- Upright panel for a shunter's electrics, fitted on both faces; 30 a year.
- Positions are along/up in mm from the lower edge's middle; a unit's screws are centred on it.
- Foot: M8 at 0 and ±480/34.
- M5, front: inverters 141 × 216 at ±140, ±420/408; 116 upright at -495, -330, -215, -125/153; bus bars 276 × 96 at 75/143; converter 136 upright at 310/153.
- M5, back: drives 156 upright at ±380, ±480/433; controller 176 × 136 at 0/433; radio 136 upright at -220/433; relay 126 upright at 220/433; lift drives 116 upright at ±430/173.
- Board: M3, 150 × 90 at 0/273.
- Leads pass behind the bus bars, the converter and the units at -215 and -125, and at 0 and 280/340.
- Unit feet: 4 mm; screws: M5 × 12.
- Room: 1,240 × 555. Load: 35 kg.

With units on both faces, a screw that came through would touch the unit behind it. An M5 × 12 screw under a 4 mm foot goes 8 mm deep, so a 9.53 mm plate keeps it inside and still gives it a full thread. No nuts are needed, and each unit is unscrewed from its own side.

At that thickness steel would weigh some 45 kg. Aluminium 6061-T6 weighs 15, takes good threads, needs no paint and helps to spread the units' heat.

The plate is 1,120 × 538 mm with 10 mm corners, which holds every unit with room for cables at the edges. It is laser-cut with its slot, its 24 mm holes and the core holes for M8. Those for M5 and M3, 4.2 and 2.5 mm, are under half the plate's thickness and too narrow for a clean laser cut, so they are drilled in a jig, where all the threads are then tapped. Leads pass through 24 mm holes. Behind the bus bars, where many leave together, there is one slot of 250 × 44 mm.

The model, in CadQuery:

```python
"""Mounting plate, lying on its front: x runs along it and y up it, from the middle of its lower edge.

Heights from 725 up are measured from the rail, and the lower edge is at 727. Face -1 is the front, and 1 the back.
"""

import cadquery as cq

T10 = 9.53
DECK_Z = 725
PLATE_LEAD_D = 24
PLATE_L, PLATE_Z = 1120, (727, 1265)
FOOT_Y = (-480, 0, 480)
FOOT_HOLE = 36
BOARD_SCREWS = (150, 90)
BOARD_AT = (0, 1000)
PLATE_HOLES = [(0, 1067), (280, 1067)]  # the CAN bus and the stop line pass through the plate
UNITS = {  # width, height, depth; face of the mounting plate; middles as (y, z)
    "Traction inverter": ((165, 230, 130), -1, [(-420, 1135), (-140, 1135), (140, 1135), (420, 1135)]),
    "Battery plug": ((90, 130, 45), -1, [(-495, 880)]),
    "Main fuse": ((50, 130, 45), -1, [(-330, 880)]),
    "Main contactor": ((80, 130, 80), -1, [(-215, 880), (-125, 880)]),
    "Bus bar block": ((300, 110, 130), -1, [(75, 870)]),
    "Converter": ((130, 150, 60), -1, [(310, 880)]),
    "Steering drive": ((80, 170, 110), 1, [(-380, 1160), (-480, 1160), (480, 1160), (380, 1160)]),
    "Controller": ((200, 150, 60), 1, [(0, 1160)]),
    "Radio receiver": ((110, 150, 50), 1, [(-220, 1160)]),
    "Safety relay": ((46, 140, 110), 1, [(220, 1160)]),
    "Lift drive": ((80, 130, 50), 1, [(-430, 900), (430, 900)]),
}
BOTH = (1, -1)


def datum(x, y):
    """A workplane for drawing in the machine's own figures, with the piece's origin at (x, y)."""
    return cq.Workplane("XY", origin=(-x, -y, 0))


def grid_of(x, y):
    return [(sx * x / 2, sy * y / 2) for sx in BOTH for sy in BOTH]


def unit_screws(width, height):
    """Fixing holes of an electrical unit: four on a wide one, else two."""
    return grid_of(width - 24, height - 14) if width > 150 else [(0, s * (height - 14) / 2) for s in BOTH]


def holes(points, diameter):
    """Pins that cut round holes through the plate."""
    return datum(0, PLATE_Z[0]).pushPoints(points).circle(diameter / 2).extrude(T10)


screws = [
    (y + dy, z + dz)
    for (width, height, _), _, middles in UNITS.values()
    for y, z in middles
    for dy, dz in unit_screws(width, height)
]
board_screws = [(BOARD_AT[0] + dy, BOARD_AT[1] + dz) for dy, dz in grid_of(*BOARD_SCREWS)]
leads = UNITS["Main contactor"][2] + UNITS["Converter"][2] + PLATE_HOLES

plate = (
    datum(0, PLATE_Z[0])
    .center(0, sum(PLATE_Z) / 2)
    .rect(PLATE_L, PLATE_Z[1] - PLATE_Z[0])
    .extrude(T10)
    .edges("|Z")
    .fillet(10)
    .cut(holes(screws, 5))
    .cut(holes(board_screws, 3))
    .cut(holes([(y, DECK_Z + FOOT_HOLE) for y in FOOT_Y], 8))
)

# these units have terminals at the back too
plate = plate.cut(
    datum(0, PLATE_Z[0]).pushPoints(UNITS["Bus bar block"][2]).slot2D(250, 44).extrude(T10)
).cut(holes(leads, PLATE_LEAD_D))

result = plate
```
